Where a cleated conveyor belt changes slope, it would lift off its path. This wheel presses on the belt's edge and also stops it wandering sideways.

- Datum: the conveyor's middle plane. The belt is 2 mm thick and its edge is at 145 mm; its cleats end at 103 mm.
- An inner guide's outer face is at 112 mm, the side plate at 167 mm.
- The wheel turns on two 6204 bearings (20 x 47 x 14), at 117 to 131 and 147 to 161 mm.
- Its axis lies 62 mm from the straight lines through the roller axes; the belt face that it presses on lies 32 mm from them. At the bend, 64.3 mm from the wheel's axis, is the axis of a 60 mm roller that ends at 149 mm; it is crowned, and 59.2 mm across near its ends.
- Load: up to 300 N from belt tension, at about 50 rpm.
- Wiped down daily, no regreasing.
- 240 a year.

The wheel's axis lies 62 mm from the roller lines and the belt's face 32 mm. That leaves a 30 mm radius for the wheel, so its tread is 60 mm across. It bears on the outer 28 mm of the belt and stays 14 mm clear of the cleats.

A 68 mm flange at the outer end keeps the belt in line. Beside the roller it would have only 64.3 - 29.6 - 34 = 0.7 mm of room, so it stands beyond the roller's end. Made 11 mm thick, its inner face is at 150 mm: 1 mm past the roller and 5 mm from the belt's edge.

The body is 44 mm long, with a 47 mm bearing seat 14 mm deep in each end. A 41 mm bore between them leaves 3 mm shoulders for the outer rings. The wall over a seat is 6.5 mm, ample for 300 N. I turn it from 6061 bar, which is light and needs no coating indoors.

The model, in OpenSCAD:

```openscad
// Belt shoe.
// A hold-down wheel on two bearings; its flange, toward -z, keeps the belt's edge in line.
//
// The origin is the wheel's middle, 139 mm from the conveyor's middle plane; +z points toward that plane.

$fn = 96;

BEARING = [20, 47, 14];  // 6204
IDLER_BORE = 41;
SHOE_D = 60;
SHOE_FLANGE = 68;
SHOE_WIDTH = 44;
SHOE_RIM = 11;

// A wheel with a 6204 seat, N7, in each end; a flange (across, thick) lies toward -z.
module idler(d, length, flange) {
    seat = BEARING[1] / 2 - 0.005;
    half = length / 2;
    bore = IDLER_BORE / 2;
    rim = d / 2;

    upper = [
        [rim, half - 1],
        [rim - 1, half],
        [seat + 0.5, half],
        [seat, half - 0.5],
        [seat, half - BEARING[2]],
        [bore, half - BEARING[2]]
    ];
    lower = [
        [bore, BEARING[2] - half],
        [seat, BEARING[2] - half],
        [seat, 0.5 - half],
        [seat + 0.5, -half],
        [flange[0] / 2 - 0.5, -half],
        [flange[0] / 2, 0.5 - half],
        [flange[0] / 2, flange[1] - half],
        [rim, flange[1] - half]
    ];

    rotate_extrude()
        polygon(concat(upper, lower));
}

idler(SHOE_D, SHOE_WIDTH, flange = [SHOE_FLANGE, SHOE_RIM]);
```
